Design the sprung catch that holds a busbar block on the lower lip of a 35 mm rail. With x from the block's centre, y up from its lower edge and z from its back, it slides along y on a floor at z 7, moving 3.4 mm toward the lower edge. The lip's edge is at y 33.9 to 34.8, its front at z 5, its thickness 1 to 1.5 mm. Guides for the catch stand 54.6 mm apart up to y 46.4 and 10.4 mm apart beyond, and let it lift 0.3 mm. Windows 10.8 mm wide at x ±17.5 give access to the lip. Two springs, 5 mm across, lie there at z 11.7 and push toward +y from y 44.9, together 12 to 20 N. The lip can pull 145 N toward the back. A screwdriver up to 5.5 × 1 mm, put in from the front through a notch in the lower edge at x 4.6, draws the catch. From there a channel 8.2 mm wide below z 2.5 leads to a window in the floor, as wide and from y 27.9 to 39. Yearly need: 50,000, for dry cabinets.

Snapping on, gripping without play and holding a hard pull are three jobs, so each nose has three faces. A 42° ramp at the back lets the lip push the catch aside. A 45° wedge then lets the springs press lips of either thickness to the front. Behind it a flat tip at z 3.2 takes the 145 N, which the springs could not hold, and the plate passes it to the floor.

The plate is 54 mm wide and 2 mm thick, with a tongue running up to y 67 that keeps it square. Open cradles hold the spring ends. A cranked tail, 7.4 × 2.2 mm, runs to the lower edge and ends in an eye of 5.7 × 2 mm. The 1.3 mm strip beyond the eye sees about 46 MPa at 20 N.

I mould it in PA6-GF30. The wedges are cored through the plate, so the tool opens straight.

CAD program (CadQuery, mm):

```python
"""Rail slide. The sprung catch for the lower lip of the rail: x from the block's centre, y up from its lower edge, z from its back."""

from math import radians, tan
import cadquery as cq

SEAM = 19
ROOF = 2
DRAFT = 0.5
SHUT_OFF = 3
PLAY = 0.2
STRIP_Y = 22.8
OVER = 2  # a cut runs this far out of the piece
CHANNEL_Z = 5
RAIL_SLOT = 1.6
HOOK_EASE = 0.2
FLOOR_Z = CHANNEL_Z + ROOF
LIP_Z = CHANNEL_Z - RAIL_SLOT
TAB_X = 4.6
CATCHES = (-17.5, 17.5)
SLIDE_Y = (31.3, 46.4)
SLIDE_H = 7.6
PLATE_W = 54
PLATE_T = 2
TONGUE_W = 10
TONGUE_Y = 67
NOSE_W, NOSE_Z, THROAT_Y, WEDGE, RAMP = 10, 0, 34.5, 45, 42
TIP_Y, TIP_Z, TIP_L, TIP_LEAD = 36.6, LIP_Z - HOOK_EASE, 1, 0.25
TAIL_W, TAIL_T, TAIL_Y, PRY_W, PRY_Y = 7.4, 2.2, 0.2, 5.7, (1.5, 3.5)
SPRING_D = 5
SPRING_FITTED = 22
CRADLE_W = 7.8
CRADLE_GAP = 5.6
CRADLE_Y = 39.5
SPRING_Z = FLOOR_Z + PLATE_T + PLAY + SPRING_D / 2


def about(middle, size):
    return middle - size / 2, middle + size / 2


def lean(height):
    return height * tan(radians(DRAFT))


def block(x, y, z):
    """A block extruded from z[0] to z[1], narrowing by the draft on its way."""
    plane = cq.Plane((sum(x) / 2, sum(y) / 2, z[0]), (1, 0, 0), (0, 0, z[1] - z[0]))
    return cq.Workplane(plane).rect(x[1] - x[0], y[1] - y[0]).extrude(abs(z[1] - z[0]), taper=DRAFT)


def across(points, x):
    """An outline in y and z, extruded over the span x."""
    return cq.Workplane("YZ", origin=(x[0], 0, 0)).polyline(points).close().extrude(x[1] - x[0])


def each(places, solid):
    return cq.Workplane("XY").pushPoints([(x, 0) for x in places]).eachpoint(solid.val())


SPRING_Y = STRIP_Y + lean(SEAM - SPRING_Z)


def slide_cores():
    """The room over each barb and over the tail. Behind its flat tip a barb rises as a wedge, which the springs drive behind the lip.
    A lead-in on the tip finds the back of a thick lip while the slide is lifted in its guides."""
    top, flat, point, out = FLOOR_Z + PLATE_T, TIP_Y - TIP_L, TIP_Z - TIP_LEAD, TIP_Y + PLAY
    throat = TIP_Z + (flat - THROAT_Y) * tan(radians(WEDGE))
    barb = [(THROAT_Y - lean(top), top), (THROAT_Y, throat), (flat, TIP_Z), (TIP_Y - TIP_LEAD, TIP_Z), (TIP_Y, point),
            (out, point), (out + (top - point) * tan(radians(SHUT_OFF)), top)]
    tail = block(about(TAB_X, TAIL_W + OVER), (-OVER, SLIDE_Y[0]), (FLOOR_Z, NOSE_Z + TAIL_T))
    return each(CATCHES, across(barb, about(0, NOSE_W + 2 * PLAY))).add(tail)


flat, down, top = (FLOOR_Z, FLOOR_Z + PLATE_T), (FLOOR_Z, NOSE_Z), FLOOR_Z + SLIDE_H
point = TIP_Z - TIP_LEAD

result = (
    # A plate with a tongue that keeps it square, and an open cradle for each spring
    block(about(0, PLATE_W), SLIDE_Y, flat)
    .union(block(about(0, TONGUE_W), (CRADLE_Y, TONGUE_Y), flat))
    .union(each(CATCHES, block(about(0, CRADLE_W), (CRADLE_Y, SLIDE_Y[1]), (FLOOR_Z, top))))
    .cut(each(CATCHES, block(about(0, CRADLE_GAP), (TIP_Y, SPRING_Y + SPRING_FITTED + lean(top - SPRING_Z)), (top, flat[1]))))
    # Two noses, ramped at the back so that the lip drives them aside
    .union(each(CATCHES, block(about(0, NOSE_W), (SLIDE_Y[0], TIP_Y), down)))
    .cut(across([(TIP_Y, point), (TIP_Y - point * tan(radians(RAMP)), 0), (TIP_Y, 0)], about(0, PLATE_W)))
    # The cranked tail, with the eye for the screwdriver
    .union(block(about(TAB_X, TAIL_W), (TAIL_Y, SLIDE_Y[0] + TAIL_T), down))
    .cut(slide_cores())
    .cut(block(about(TAB_X, PRY_W), PRY_Y, (0, FLOOR_Z)))
)
```
